We need a carrier for the power parts of a benchtop machine, loaded on the bench and then dropped into the case. Datum: the tray's centre on the case floor, x to the right, y to the rear, mm.

The floor is free for x ±166 and y −89 to 88. M4 screws come up through it at x 0 and ±140, y ±76.

On top go:
- a 3.3 kg toroid, Ø118, at (−112,0); its M6 bolt reaches 8 below its seat
- a rectifier at (−46.5,−46.5), M5, shedding about 10 W into its seat
- two circuit boards, 8 clear of the surface, M3: x −37/33, y −21/49, and x 48/128, y ±50
- an air valve, M3, at (141.5,−13) and (156.5,13)
- an M4 earth stud at (−154,−54)

One board earths its 0 V through its screws. Dry workshop air, 500 machines a year.

The tray has to stand off the floor, because the transformer's bolt and the nuts of the other parts come out underneath. A hat section does that from one sheet: the top stands 16.5 mm above the floor and leaves 14.5 mm below it.

I make it from 2 mm galvanised DX51D, laser cut and bent four times. The zinc is left bare, since both the earth stud and the board's screws need metal that conducts, and the rectifier needs a seat that takes its heat.

The top is 326 × 130 mm. Along its front and rear run feet that take six M4 clinch nuts, so the loaded tray is screwed down from below the case. Clinch nuts and standoffs pressed into the top hold the rest, and nobody has to hold a nut under a loaded tray.

The part in build123d (millimetres):

```python
"""Tray. Its centre on the case floor lies at (0, 251, 21.5)."""

from build123d import *

CLINCH = {3: (4.2, 6.3, 1.5), 4: (5.4, 7.9, 2), 5: (6.4, 8.7, 2), 6: (8.7, 11, 4)}  # hole, body, height
SHEET, BEND_R = 1.5, 1.5
FOOT_H = 20
FLOOR = FOOT_H + SHEET
TRAY_W, TRAY_T, TRAY_TOP, TRAY_FRONT, TRAY_BACK, TRAY_FOOT = 326, 2, 38, 186, 316, 18
TRAY_SCREWS = [(x, y) for x in (-140, 0, 140) for y in (TRAY_FRONT - 11, TRAY_BACK + 11)]
TRAY_MID = (TRAY_FRONT + TRAY_BACK) / 2
TRANSFORMER_AT = (-112, TRAY_MID)
RECTIFIER_AT = (-46.5, 204.5)
POWER_BOARD_AT, POWER_BOARD_SIZE = (-2, 265), (80, 80)
CONTROL_BOARD_AT, CONTROL_BOARD_SIZE = (88, TRAY_MID), (90, 110)
BOARD_HOLE_INSET = 5
VALVE_AT = (149, TRAY_MID)
VALVE_HOLES = [(-7.5, -13), (7.5, 13)]
TRAY_EARTH_AT = (-154, 197)
EARTH_STUD_D = 4
ON = (Align.CENTER, Align.CENTER, Align.MIN)
UNDER = (Align.CENTER, Align.CENTER, Align.MAX)


def beside(x):
    """The plane of y and z at this x; it faces right."""
    return Plane.YZ.offset(x)


def level(z):
    return Plane.XY.offset(z)


def outline(*corners):
    """A face through the corners (u, v) or (u, v, radius)."""
    points = [c[:2] for c in corners]
    if sum(a[0] * b[1] - a[1] * b[0] for a, b in zip(points, points[1:] + points[:1])) < 0:
        points.reverse()
    with BuildSketch(mode=Mode.PRIVATE) as sketch:
        Polygon(*points, align=None)
        for u, v, radius in (c for c in corners if len(c) == 3 and c[2]):
            fillet(sketch.vertices().sort_by_distance((u, v, 0))[0], radius)
    return sketch.sketch


def folded(points, thickness=SHEET, radius=BEND_R):
    """The section of a folded sheet: one face runs through the points, and the metal lies to its left."""
    path = [Vector(p) for p in points]
    normals = [Vector(a.Y - b.Y, b.X - a.X).normalized() for a, b in zip(path, path[1:])]
    near, far = [], []
    for point, before, after in zip(path, normals[:1] + normals, normals + normals[-1:]):
        turn = before.cross(after).Z
        radii = (0, 0) if abs(turn) < 1e-9 else (radius + thickness, radius) if turn > 0 else (radius, radius + thickness)
        other = point + (before + after) * (thickness / (1 + before.dot(after)))
        near.append((point.X, point.Y, radii[0]))
        far.append((other.X, other.Y, radii[1]))
    return outline(*near, *reversed(far))


def drill(plane, points, d, depth):
    """Holes into the face that the plane lies on; a negative depth, into a face that looks the other way."""
    with Locations(*[plane.location * Pos(*p) for p in points]):
        Cylinder(d / 2, abs(depth), align=UNDER if depth > 0 else ON, mode=Mode.SUBTRACT)


def about(centre, points):
    return [(centre[0] + u, centre[1] + v) for u, v in points]


def board_holes(size, centre=(0, 0)):
    return [(centre[0] + u * (size[0] / 2 - BOARD_HOLE_INSET), centre[1] + v * (size[1] / 2 - BOARD_HOLE_INSET))
            for u in (-1, 1) for v in (-1, 1)]


TRAY_POSTS = board_holes(POWER_BOARD_SIZE, POWER_BOARD_AT) + board_holes(CONTROL_BOARD_SIZE, CONTROL_BOARD_AT)
VALVE_SCREWS = about(VALVE_AT, VALVE_HOLES)

under = TRAY_TOP - TRAY_T
with BuildPart() as part:
    hat = [(TRAY_FRONT - TRAY_FOOT, FLOOR), (TRAY_FRONT + TRAY_T, FLOOR), (TRAY_FRONT + TRAY_T, under),
           (TRAY_BACK - TRAY_T, under), (TRAY_BACK - TRAY_T, FLOOR), (TRAY_BACK + TRAY_FOOT, FLOOR)]
    extrude(beside(0) * folded(hat, TRAY_T, TRAY_T), TRAY_W / 2, both=True)
    drill(level(FLOOR), TRAY_SCREWS, CLINCH[4][0], -TRAY_T)
    drill(level(TRAY_TOP), TRAY_POSTS + VALVE_SCREWS, CLINCH[3][0], TRAY_T)
    drill(level(TRAY_TOP), [TRANSFORMER_AT], CLINCH[6][0], TRAY_T)
    drill(level(TRAY_TOP), [RECTIFIER_AT], CLINCH[5][0], TRAY_T)
    drill(level(TRAY_TOP), [TRAY_EARTH_AT], EARTH_STUD_D, TRAY_T)

result = part.part
```
